- Backbone of the insulating tip on a high-voltage contact probe. It joins the tip to a copper rod.
- Measure from the copper rod's end face.
- Copper side: a hole 6.5 mm across and 15.5 mm deep, filled with epoxy, and a 2 mm cross pin 7.5 mm in.
- Tip side: plastic moulded round the core, 12.7 mm across and 62 mm long, tapering over its last 7 mm. It must not slide off or turn, and must cover the core's end.
- The tip may be knocked sideways with 150 N at its far end.
- An arc burns along the tip's surface, so nothing inside may conduct.
- 40,000 a year.

The worst place is where the core leaves the copper. There 150 N at 62 mm gives 9,300 N·mm, and a 6.35 mm rod sees 9,300/25.1 = 370 MPa. Metal would carry that but conducts. Pultruded glass-fibre rod does not, and stands about 700 MPa, so roughly half its strength is used. This is still to be tested.

Stock rod is sawn to 74 mm: 15 mm in the copper and 59 mm in the tip, which leaves 3 mm of plastic over the end. In its hole the rod has 0.075 mm per side for epoxy.

Two 2 mm cross holes are drilled, each 7.5 mm from an end. One takes the pin. The other fills with plastic and keys the tip against sliding and turning. Because the ends are alike, the core can't be loaded the wrong way round.

The part in FreeCAD (millimetres):

```python
"""Follower core."""

import FreeCAD as App
import Part
from FreeCAD import Vector

CORE_D = 6.35
CORE_IN_ROD = 15
PIN_D = 2
PIN_FROM_END = 7.5
FOLLOWER_L = 62
CORE_IN_FOLLOWER = FOLLOWER_L - 3
CORE_HOLES_X = PIN_FROM_END, CORE_IN_ROD - PIN_FROM_END - CORE_IN_FOLLOWER  # alike at both ends: one for the pin, one keys the follower


def make_follower_core():
    core = Part.makeCylinder(
        CORE_D / 2,
        CORE_IN_FOLLOWER + CORE_IN_ROD,
        Vector(-CORE_IN_FOLLOWER, 0, 0),
        Vector(1, 0, 0),
    )
    core.rotate(Vector(0, 0, 0), Vector(1, 0, 0), -90)  # turns the seam to the side, clear of the holes
    holes = [
        Part.makeCylinder(PIN_D / 2, 2 * CORE_D, Vector(x, 0, -CORE_D))
        for x in CORE_HOLES_X
    ]
    return core.cut(holes)


result = make_follower_core()
Part.show(result)
```
